We need 300,000 lids a year for a server drive cooled by air passing through it lengthwise. With x from the centreline, y from the plug's tips and z from the mounting face, M2 pan-head screws (heads 4 mm wide, 1.6 mm high) hold the lid at (-29.4, 3), (30.8, 3) and (±26.5, 94.7), on posts whose tops are at z 12.1. Nothing may pass z 15.0, including a 0.1 mm label. The base's rim is at z 6; its bare side walls continue to z 9.3 with outer faces at x ±33.4, and its rear wall's inner face is at y 98.75. Fins reach z 13.7 up to y 71.5, under soft filler, and two at x ±26.4 run on bare to y 91.3; capacitors between those two reach z 13.1. Plug ears at the front corners reach z 5.9; between x -27 and 28 the front stays open below z 6.5 for the socket. A thumb presses with 70 N. Earth the lid to the base.

One sheet of 0.6 mm stainless steel 430, made in a progressive die, forms the top, four flanges and screw seats. It needs no paint, so it can earth by touch.

The top lies at z 14.65. Screw heads on it would reach 16.25, so the four corners step down to z 12.7 and the heads end at 14.3. Slits of 0.8 mm free these seats from the folds beside them.

The side and rear flanges stop 0.4 mm above the rim, so the screws clamp the posts first. Six dimples in each side flange stand 0.2 mm inward and meet the base's walls. The side flanges are bent 1° past square. This brings the free dimples, 5.1 mm below the bend, 5.1 × tan 1° = 0.09 mm further in, so that they spring against the walls. The program draws the flanges free, as they leave the die. Bent square, they would stand 0.2 mm off the walls, the dimples would only touch, and a small error in either part would open the earth contact. The free flanges' lower edges, 7.05 mm below the bend, lean 0.12 mm in and still clear the end flanges by 0.08 mm. Small lips close the front corners 0.3 mm above the plug's ears.

Each end has 29 vents of 2.5 mm in two staggered rows.

Over the capacitors the roof spans 27 mm and clears them by 0.95 mm. The thumb bends it about 0.22 mm, plus 0.35 mm if the filler yields.

The part in CadQuery (millimetres):

```python
"""Cover."""

import math

import cadquery as cq

HEIGHT = 14.75  # SFF-8201 allows 14.5 to 15
M2_CLEAR = 2.4
FRONT_SCREWS = [(-29.4, 3), (30.8, 3)]
REAR_SCREWS = [(-26.5, 94.7), (26.5, 94.7)]
SCREWS = FRONT_SCREWS + REAR_SCREWS
FRONT = 0.4
RIM = 6
LAP_X = 33.4
LABEL_T = 0.1
PLUG_Z = 3.5
PLUG_H = 4.8
PLUG_TOP = PLUG_Z + PLUG_H / 2
T, BEND_R = 0.6, 0.6
TOP = HEIGHT - LABEL_T
COVER_X, COVER_FRONT, COVER_REAR, END_X = 34.2, FRONT, 98.6, 33.4
FOOT, FRONT_FOOT = RIM + 0.4, PLUG_Z + 3.1  # the flanges end clear of the rim and of the host's socket
DIMPLE_D = 1
DIMPLE_Z = 8.35
DIMPLE_YS = range(12, 93, 16)
SKIRT_FREE = 1  # the side flanges are bent this many degrees past square, and press the dimples on the base
CORNER, RAMP = 12.7, 60  # lowered screw seats: their height and the ramp's angle
SLIT = 0.8  # round the seats
CORNER_GAP, CORNER_REACH = 0.15, 2.5  # seat to end flange, and past its screw
FRONT_ROOT, REAR_ROOT, RAMP_LEAD = 25, 22, 0.8  # where the seats leave the top, and the run to their ramps
LIP, LIP_STARTS, LIP_NOTCH, LIP_NOTCH_Z = 1.9, (-28.2, 29.4), 1.1, 8.1
LIP_Z = PLUG_TOP + 0.3  # the lips clear the plug's ears
VENT_D, VENT_PITCH, VENT_ROWS = 2.5, 3.52, ((15, 8.6), (14, 11.5))
FOLD = BEND_R + T
RAMP_RUN = (TOP - CORNER) / math.tan(math.radians(RAMP))
COVER_ENDS = [(COVER_FRONT, 1, FRONT_ROOT, FRONT_SCREWS[0][1] + CORNER_REACH),
              (COVER_REAR, -1, REAR_ROOT, REAR_SCREWS[0][1] - CORNER_REACH)]
SIDE_FOLD = [seat_end + way * SLIT for _, way, _, seat_end in COVER_ENDS]
VENTS = [((i - (n - 1) / 2) * VENT_PITCH, z) for n, z in VENT_ROWS for i in range(n)]
DIMPLE_H = COVER_X - T - LAP_X


def section_at(y):
    """The plane across the drive at y; it extrudes toward the plug."""
    return cq.Workplane("XZ", origin=(0, y, 0))


def side_view_at(x):
    """The plane along the drive at x; it extrudes toward +x."""
    return cq.Workplane("YZ", origin=(x, 0, 0))


def folded(plane, corner, tip, width, past=0):
    """A strip of the cover's sheet with one bend, square or some degrees past it, from its outer corner to the ends of its two legs."""
    (u, v), (tip_u, tip_v) = corner, tip
    a, b = math.copysign(1, tip_u - u), math.copysign(1, tip_v - v)
    lean, rise = math.sin(math.radians(past)), math.cos(math.radians(past))

    def leg(r, z):
        """A point of the bent leg, r from the bend's centre, that lies at z when the bend is square."""
        d = b * (z - v) - FOLD
        return u + a * (FOLD - r * rise + d * lean), v + b * (FOLD + r * lean + d * rise)
    return (
        plane.moveTo(*leg(FOLD, tip_v))
        .lineTo(*leg(FOLD, v + b * FOLD))
        .tangentArcPoint((u + a * FOLD, v), relative=False)
        .lineTo(tip_u, v)
        .lineTo(tip_u, v + b * T)
        .lineTo(u + a * FOLD, v + b * T)
        .tangentArcPoint(leg(BEND_R, v + b * FOLD), relative=False)
        .lineTo(*leg(BEND_R, tip_v))
        .close()
        .extrude(width)
    )


def screw_seats(root, near, far):
    """A pair of lowered screw seats with the ramps down to them."""
    across, drop = math.sin(math.radians(RAMP)), 1 - math.cos(math.radians(RAMP))
    run_in = (BEND_R + T / 2) * math.tan(math.radians(RAMP / 2))
    start = root + RAMP_LEAD - run_in
    end = root + RAMP_LEAD + RAMP_RUN + run_in
    return (
        section_at(far)
        .moveTo(root, TOP)
        .lineTo(start, TOP)
        .tangentArcPoint((start + FOLD * across, TOP - FOLD * drop), relative=False)
        .lineTo(end - BEND_R * across, CORNER + BEND_R * drop)
        .tangentArcPoint((end, CORNER), relative=False)
        .lineTo(END_X, CORNER)
        .lineTo(END_X, CORNER - T)
        .lineTo(end, CORNER - T)
        .tangentArcPoint((end - FOLD * across, CORNER - T + FOLD * drop), relative=False)
        .lineTo(start + BEND_R * across, TOP - T - BEND_R * drop)
        .tangentArcPoint((start, TOP - T), relative=False)
        .lineTo(root, TOP - T)
        .close()
        .extrude(far - near)
        .mirror("YZ", union=True)
    )


def cover_top():
    """The outline of the cover's flat top, with a relief at each end of the end folds."""
    ends = [[(root - SLIT, face + way * FOLD), (root - SLIT, face + way * (FOLD + T)), (root, face + way * (FOLD + T)),
             (root, edge + way * SLIT), (COVER_X - FOLD, edge + way * SLIT)] for face, way, root, edge in COVER_ENDS]
    half = ends[0] + ends[1][::-1]
    return half + [(-x, y) for x, y in reversed(half)]


def end_flange(root, lips=(0, 0)):
    """An end flange's outline as (x, z); its upper edge follows the ramps, and a notch frees each lip."""
    halves = []
    for s, lip in zip((-1, 1), map(abs, lips)):
        ramp = root + RAMP_LEAD + RAMP_RUN / 2
        head = [(root - SLIT, TOP - FOLD), (ramp, TOP - FOLD), (ramp + TOP - FOLD - CORNER, CORNER), (END_X, CORNER)]
        foot = [(END_X, LIP_Z + FOLD), (lip, LIP_Z + FOLD), (lip, LIP_NOTCH_Z), (lip - LIP_NOTCH, LIP_NOTCH_Z), (lip - LIP_NOTCH, FRONT_FOOT)]
        halves.append([(s * x, z) for x, z in head + (foot if lip else [(END_X, FOOT)])])
    return halves[0] + halves[1][::-1]


def side_flange():
    """A side flange's outline as (y, z)."""
    front, rear = SIDE_FOLD
    return [(front, TOP - FOLD), (front, CORNER), (COVER_FRONT, CORNER), (COVER_FRONT, FOOT),
            (COVER_REAR, FOOT), (COVER_REAR, CORNER), (rear, CORNER), (rear, TOP - FOLD)]


def past_square(piece, s):
    """A piece of the side flange at s, turned about its bend to the free angle."""
    x, z = s * (COVER_X - FOLD), TOP - FOLD
    return piece.rotate((x, 0, z), (x, 1, z), s * SKIRT_FREE)


def dimples(x):
    """The cones of the dimples in both sides, pointing inward from x."""
    return cq.Workplane(obj=cq.Compound.makeCompound([
        past_square(cq.Solid.makeCone(DIMPLE_D / 2 + DIMPLE_H, DIMPLE_D / 2, DIMPLE_H,
                                      cq.Vector(s * x, y, DIMPLE_Z), cq.Vector(-s, 0, 0)), s)
        for y in DIMPLE_YS for s in (-1, 1)
    ]))


under = TOP - FOLD - T
cover = cq.Workplane("XY", origin=(0, 0, TOP)).polyline(cover_top()).close().extrude(-T)

for s in (-1, 1):
    cover = cover.union(folded(section_at(SIDE_FOLD[1]), (s * COVER_X, TOP), (s * (COVER_X - T / 2 - 2 * FOLD), under),
                               SIDE_FOLD[1] - SIDE_FOLD[0], SKIRT_FREE))
for s, x in ((-1, -COVER_X), (1, COVER_X - T)):
    cover = cover.union(past_square(side_view_at(x).polyline(side_flange()).close().extrude(T), s))

for face, way, root, edge in COVER_ENDS:
    cover = cover.union(folded(side_view_at(SLIT - root), (face, TOP), (face + way * (T / 2 + 2 * FOLD), under),
                               2 * (root - SLIT)))
    flange = (
        section_at(face)
        .polyline(end_flange(root, LIP_STARTS) if way > 0 else end_flange(root))
        .close()
        .pushPoints(VENTS)
        .circle(VENT_D / 2)
        .extrude(-way * T)
    )
    near, far = sorted((face + way * (T + CORNER_GAP), edge))
    cover = cover.union(flange).union(screw_seats(root, near, far))

for start in LIP_STARTS:  # lips over the plug's ears
    cover = cover.union(folded(side_view_at(start if start > 0 else -END_X), (COVER_FRONT, LIP_Z),
                               (COVER_FRONT + LIP, LIP_NOTCH_Z), END_X - abs(start)))

cover = cover.union(dimples(COVER_X - T)).cut(dimples(COVER_X))
cover = cover.cut(
    cq.Workplane("XY", origin=(0, 0, LIP_Z)).pushPoints(SCREWS).circle(M2_CLEAR / 2).extrude(CORNER - LIP_Z)
)

result = cover
```
